Eight electronic units, up to 150 x 100 mm each, and a covered circuit board of 150 x 80 mm need a common mount inside a street sweeper robot, 150 a year. With their leads they weigh about 4 kg. The mount stands on two lengthwise tubes, 40 mm wide and centred 200 mm to each side of the middle, which have M6 threads in their tops, 260 mm apart along each tube. Crossing tubes, 40 mm high and welded on top, leave 332 mm of length between them; the front threads lie 40 mm behind the front one. Technicians reach in through a side opening that begins 70 mm above the lengthwise tubes and ends at 285 mm, and that reaches back to 185 mm behind the front crossing tube; a tray closes the space at 325 mm. Everything should come out as one unit.

Laid straight on the tubes, the units would hide below the side opening. So I fold a top hat from one sheet: feet on both tubes, upright sides, and a deck 127 mm above the tubes. The units and their plugs then stand level with the opening. The converter, the three motor controllers and the safety relay lie behind its rear edge, though, by up to 138 mm, and have to be reached round it.

The deck is 372 mm wide and 330 mm long, which fills the gap between the crossing tubes and holds all units side by side. At that length, however, the feet and sides would touch the front crossing tube and clear the rear one by only 2 mm, so a weld bead or a slightly short gap would keep the shelf off its threads. I therefore cut the feet and the lowest 45 mm of the sides back by 5 mm at both ends, which leaves 5 mm to the front tube and 7 mm to the rear one; the deck lies above the crossing tubes and keeps its length. The load is small, so 2 mm aluminium 5052 is enough. It folds without cracking, keeps the unit light to lift out, and carries heat away from the controllers.

Twenty 6 mm holes take M4 rivet nuts for the units and the board's cover, and four 4.2 mm holes take pressed standoffs for the board. All screws are thus driven from above. The shelf is fitted out on a bench and fixed by four M6 screws through its feet.

The model, in build123d:

```python
"""Electronics shelf. x: to the robot's left from its middle, y: rearward from its rear axle, z: up from the road; the tops of the lengthwise tubes are at z = 275."""

import math
from build123d import *

Z = Vector(0, 0, 1)
CUT = Mode.SUBTRACT
CLEAR = {3: 3.4, 4: 4.5, 5: 5.5, 6: 6.6, 8: 9, 10: 11}  # ISO 273 clearance holes
NUT_HOLE = {4: 6, 5: 7, 6: 9}
TUBE = (40, 3)
RAIL_X = 200
RAIL_Z = 255
RAIL_TOP = RAIL_Z + TUBE[0] / 2
SHELF_Y, SHELF_Z, SHELF_SCREWS = (-810, -480), 402, (-770, -510)
CUT_BACK, CUT_HEIGHT = 5, 45  # keeps feet and lower sides off the crossing tubes, which are 40 high, and their welds
BOARD = (150, 80)
BOARD_AT = (95, -748)
BOARD_HOLES = [(i * (BOARD[0] / 2 - 5), j * (BOARD[1] / 2 - 5)) for i in (-1, 1) for j in (-1, 1)]
BOX = (160, 90, 46)
BOX_RIM = 3
BOX_SCREWS = [(x, s * (BOX[1] / 2 + BOX_RIM + 5.5)) for x in (-50, 50) for s in (-1, 1)]
SHELF_UNITS = {"Computer": ((150, 100, 45), [(-85, -740)]), "Wheel controller": ((140, 100, 40), [(-85, -625)]), "Actuator controller": ((100, 55, 35), [(105, -660)]),
               "Converter": ((100, 50, 35), [(105, -595)]), "Motor controller": ((58, 66, 45), [(x, -520) for x in (-132, -44, 132)]), "Safety relay": ((58, 66, 45), [(44, -520)])}


def front(y):
    """A sketch plane for (x, z), facing forward."""
    return Plane.XZ.offset(-y)


def level(z):
    return Plane.XY.offset(z)


def shifted(corners, inset, closed=True):
    """The corners moved to the left of their run by inset (or one for each side), with their radii changed to suit."""
    out, spots = [], [Vector(*c[:2]) for c in corners]
    for k, (c, p) in enumerate(zip(corners, spots)):
        a, b = (p - spots[k - 1]).normalized(), (spots[(k + 1) % len(spots)] - p).normalized()
        if not closed:
            a, b = (b if k == 0 else a), (a if k == len(spots) - 1 else b)
        before, after = (inset[k - 1], inset[k]) if isinstance(inset, list) else (inset, inset)
        q = p + ((b * before - a * after) / a.cross(b).Z if before != after else Z.cross(a + b) * (after / (1 + a.dot(b))))
        r = c[2] if len(c) > 2 else 0
        out.append((q.X, q.Y, r and max(r - math.copysign(1, a.cross(b).Z) * (before + after) / 2, 0.2)))
    return out


def run_of(corners, closed=True):
    """Lines and tangent arcs through the corners."""
    spots, ends, edges = [Vector(*c[:2]) for c in corners], [], []
    for k, (c, p) in enumerate(zip(corners, spots)):
        r = c[2] if len(c) > 2 and (closed or 0 < k < len(spots) - 1) else 0
        a, b = (spots[k - 1] - p).normalized(), (spots[(k + 1) % len(spots)] - p).normalized()
        half = math.radians(a.get_angle(b)) / 2
        ends.append((p + a * (r / math.tan(half)), p + (a + b).normalized() * (r / math.sin(half) - r), p + b * (r / math.tan(half))) if r else (p, None, p))
    for k, (start, middle, end) in enumerate(ends):
        if middle is not None:
            edges.append(Edge.make_three_point_arc(start, middle, end))
        following = ends[(k + 1) % len(ends)][0]
        if (closed or k < len(ends) - 1) and (following - end).length > 1e-6:
            edges.append(Edge.make_line(end, following))
    return Wire(edges)


def outline(corners, inset=0):
    """A face from its corners."""
    turn = sum(a[0] * b[1] - a[1] * b[0] for a, b in zip(corners, [*corners[1:], corners[0]]))
    return Face(run_of(shifted(corners if turn > 0 else corners[::-1], inset)))


def strip(corners, t):
    """The section of bent sheet: the corners are its right-hand face, and t lies to their left."""
    return [*corners, *shifted(corners, t, closed=False)[::-1]]


def prism(face, plane, depth, mode=Mode.ADD):
    """Extrudes an outline from a plane."""
    extrude(plane * (outline(face) if isinstance(face, list) else face), amount=abs(depth), dir=plane.z_dir * math.copysign(1, depth), mode=mode)


def holes(plane, spots, d, depth):
    """A pattern of holes from a plane, along its normal or, with a negative depth, against it."""
    add([Solid.make_cylinder(d / 2, abs(depth), Plane(plane.from_local_coords((u, v, min(depth, 0))), z_dir=plane.z_dir)) for u, v in spots], mode=CUT)


def unit_holes(size, places):
    return [(u + s * (size[0] / 2 + 6), v) for u, v in places for s in (-1, 1)]


def hat(half, top, t, ys):
    """A top hat of sheet along y that stands on the rails: outer half width, outer face of its web."""
    foot = RAIL_TOP + t
    prism(strip([(RAIL_X + 16, foot), (half, foot, t), (half, top, 2 * t), (-half, top, 2 * t), (-half, foot, t), (-RAIL_X - 16, foot)], t), front(ys[1]), ys[1] - ys[0])


with BuildPart() as p:
    hat(186, SHELF_Z, 2, SHELF_Y)
    half = RAIL_X + TUBE[0] / 2
    for y in (SHELF_Y[0] + CUT_BACK, SHELF_Y[1]):
        prism([(-half, RAIL_TOP), (half, RAIL_TOP), (half, RAIL_TOP + CUT_HEIGHT), (-half, RAIL_TOP + CUT_HEIGHT)], front(y), CUT_BACK, CUT)
    holes(level(RAIL_TOP), [(s * RAIL_X, y) for s in (-1, 1) for y in SHELF_SCREWS], CLEAR[6], 2)
    holes(level(SHELF_Z), [h for size, places in SHELF_UNITS.values() for h in unit_holes(size, places)], NUT_HOLE[4], -2)
    for d, places in ((4.2, BOARD_HOLES), (NUT_HOLE[4], BOX_SCREWS)):
        holes(level(SHELF_Z), [(BOARD_AT[0] + u, BOARD_AT[1] + v) for u, v in places], d, -2)

result = p.part
```
